On a glue dispensing robot the valve and the cartridge holder hang on one plate, which the vertical slide moves up and down. Measure from the middle between the slide's two dowels.

- Slide, behind: 4 mm dowels at x ±44, standing out 5 mm; M4 threads at x ±44, heights -23 and +19. Its face ends at height -50.
- Fixed cover, behind: it reaches to x ±36, and the plate travels past it with a gap of 2 mm. The heads of its screws, at x ±20, leave 0.35 mm.
- Valve bracket, in front: M4 screws at x ±19, height -149.
- Holder's mast, in front: M4 screws at x -35 and -22, heights +16 and +28. It lies flat on the plate.
- Dealers will fit other valves and brackets with M4 screws, so offer them places over the free lower part.
- Tool and rated load weigh 54 N together, about 20 mm in front of the plate.
- Changing the plate must not lose the needle's position.
- 400 machines a year.

I make this a flat plate of 6061-T6, milled to 100 x 190 x 8 mm. It reaches from height -155 to +35, which takes in the valve's screws at the bottom and the mast's at the top.

- Two reamed 4.03 mm holes slide onto the slide's dowels, so a plate returns to its place.
- Four M4 heads are sunk 4.5 mm into the front. The mast lies flat over one of them and has a hole for the key.
- Eight millimetres gives every M4 thread two diameters of length, straight through. A screw that comes out at the back can strike the fixed cover or push against the slide, so dealers must be told to let theirs reach no more than 7 mm into the plate.
- Strength is no issue: 54 N x 20 mm = 1.1 N m. Across the row with most holes, six of 4 mm, the section modulus is 76 x 8² / 6 = 811 mm³, so the stress is about 1.3 MPa.
- 26 spare M4 holes lie in mirrored pairs, most of them in the free part below the slide, for other valves and brackets.

The model, in CadQuery:

```python
"""Tool plate. The origin is the middle of its lower front edge, 155 mm below the dowels; z points up and y back to the slide."""

import cadquery as cq

CLEARANCE = {3: 3.4, 4: 4.5, 5: 5.5, 6: 6.6}
COUNTERBORE = {3: 6, 4: 8, 5: 10, 6: 11}
DOWEL_SLIP = 4.03
LEAD_IN = 0.3
PLATE_W = 100
PLATE_H = 190
PLATE_T = 8
PLATE_SCREW_X, PLATE_SCREW_ZS, PLATE_DOWEL_Z = 44, (132, 174), 155
PLATE_HOLES = {45: (6, 15, 24, 33), 30: (6, 33, 43, 62, 80, 90), 44: (113,), 19: (24, 33)}  # spare M4 holes on both sides
HOLDER_X = -35
MAST_SCREW_XS = (0, 13)
MAST_SCREW_ZS = (171, 183)
MOUNT_SCREW = (19, 6)


def pm(half):
    return -half, half


FRONT = cq.Workplane("XZ")
BACK = cq.Workplane("ZX", origin=(0, PLATE_T, 0))

plate = (
    cq.Workplane("XY")
    .box(PLATE_W, PLATE_T, PLATE_H, centered=(True, False, False))
    .copyWorkplane(FRONT)
    .pushPoints([(x, z) for x in pm(PLATE_SCREW_X) for z in PLATE_SCREW_ZS])
    .cboreHole(CLEARANCE[4], COUNTERBORE[4], 4 + 0.5)
    .copyWorkplane(BACK)
    .pushPoints([(PLATE_DOWEL_Z, x) for x in pm(PLATE_SCREW_X)])
    .cskHole(DOWEL_SLIP, DOWEL_SLIP + 2 * LEAD_IN, 90)
    .copyWorkplane(FRONT)
    .pushPoints([(x, z) for half, zs in PLATE_HOLES.items() for x in pm(half) for z in zs])
    .hole(4)
    .copyWorkplane(FRONT)
    .pushPoints([(x, MOUNT_SCREW[1]) for x in pm(MOUNT_SCREW[0])])
    .hole(4)
    .copyWorkplane(FRONT)
    .pushPoints([(HOLDER_X + x, z) for x in MAST_SCREW_XS for z in MAST_SCREW_ZS])
    .hole(4)
)

result = plate
```
